A potentiometer reads the angle of a servo's output shaft from below, on the same axis. Its shaft is 2.5 mm across with two flats 1.4 mm apart, and reaches 2.1 mm into a pocket in the output's underside. The pocket is a slot with round ends, 5.4 mm long, 3.2 wide and 2.4 deep. What joins the two must turn them together without play, since any play becomes a position error, and must let the output be lifted off and put back by hand. The torque is only the sensor's friction. Small errors of alignment should not load the sensor. 20,000 are needed a year.

Play has to be zero on both sides of this joint, so both fits are slightly tight and the material has to give. Acetal springs well and slides on metal, and the shape moulds in one shot.

The piece follows the pocket's round ends and is 5.44 mm long, so it is pressed in by 0.04 mm on those ends only. Its sides are cut flat at 2.98 mm and stand 0.11 mm clear of the pocket. That leaves the two 0.8 mm side walls free to spring.

Between them is a slot 1.38 mm wide, 0.02 less than the sensor's flats, so the walls grip lightly and the shaft still pulls out by hand. The slot is 3.4 mm long for a 2.5 mm shaft, so the sensor can sit a little off centre along it without being pushed sideways. The slot's lower mouth is chamfered to find the shaft, and the top edge to enter the pocket.

The model, in FreeCAD:

```python
"""Sensor coupler."""

import FreeCAD as App
import Part
from FreeCAD import Vector

LEAD_IN = 0.2  # chamfer of the top edge, which enters the pocket
COUPLER_LENGTH, COUPLER_WIDTH, COUPLER_HEIGHT = 5.4, 3.2, 2.4
COUPLER_PRESS = 0.04  # on its round ends only
COUPLER_WALL, COUPLER_SLOT, COUPLER_GRIP = 0.8, 3.4, 0.02  # its sides stand free of the pocket and spring lightly on the sensor's flats
EDGE = 0.1  # chamfer of the slot's lower mouth
SENSOR_FLATS = 1.4


def centred_box(length, width, height):
    """Box centred on the Z axis, standing on z = 0."""
    return Part.makeBox(length, width, height, Vector(-length / 2, -width / 2, 0))


end = (COUPLER_LENGTH + COUPLER_PRESS) / 2
r = COUPLER_WIDTH / 2
x = end - r
outline = Part.Wire([
    Part.LineSegment(Vector(-x, -r, 0), Vector(x, -r, 0)).toShape(),
    Part.Arc(Vector(x, -r, 0), Vector(end, 0, 0), Vector(x, r, 0)).toShape(),
    Part.LineSegment(Vector(x, r, 0), Vector(-x, r, 0)).toShape(),
    Part.Arc(Vector(-x, r, 0), Vector(-end, 0, 0), Vector(-x, -r, 0)).toShape(),
])
coupler = Part.Face(outline).extrude(Vector(0, 0, COUPLER_HEIGHT))
top_edges = [e for e in coupler.Edges if e.CenterOfMass.z > COUPLER_HEIGHT - 0.01]
coupler = coupler.makeChamfer(LEAD_IN, top_edges)

slot_width = SENSOR_FLATS - COUPLER_GRIP
coupler = coupler.common(centred_box(2 * COUPLER_LENGTH, slot_width + 2 * COUPLER_WALL, COUPLER_HEIGHT))
coupler = coupler.cut(centred_box(COUPLER_SLOT, slot_width, COUPLER_HEIGHT))

mouth_edges = [
    e for e in coupler.Edges
    if e.CenterOfMass.z < 0.01
    and abs(e.CenterOfMass.x) < COUPLER_SLOT / 2 + 0.01
    and abs(e.CenterOfMass.y) < slot_width / 2 + 0.01
]
coupler = coupler.makeChamfer(EDGE, mouth_edges)

result = coupler
Part.show(result)
```
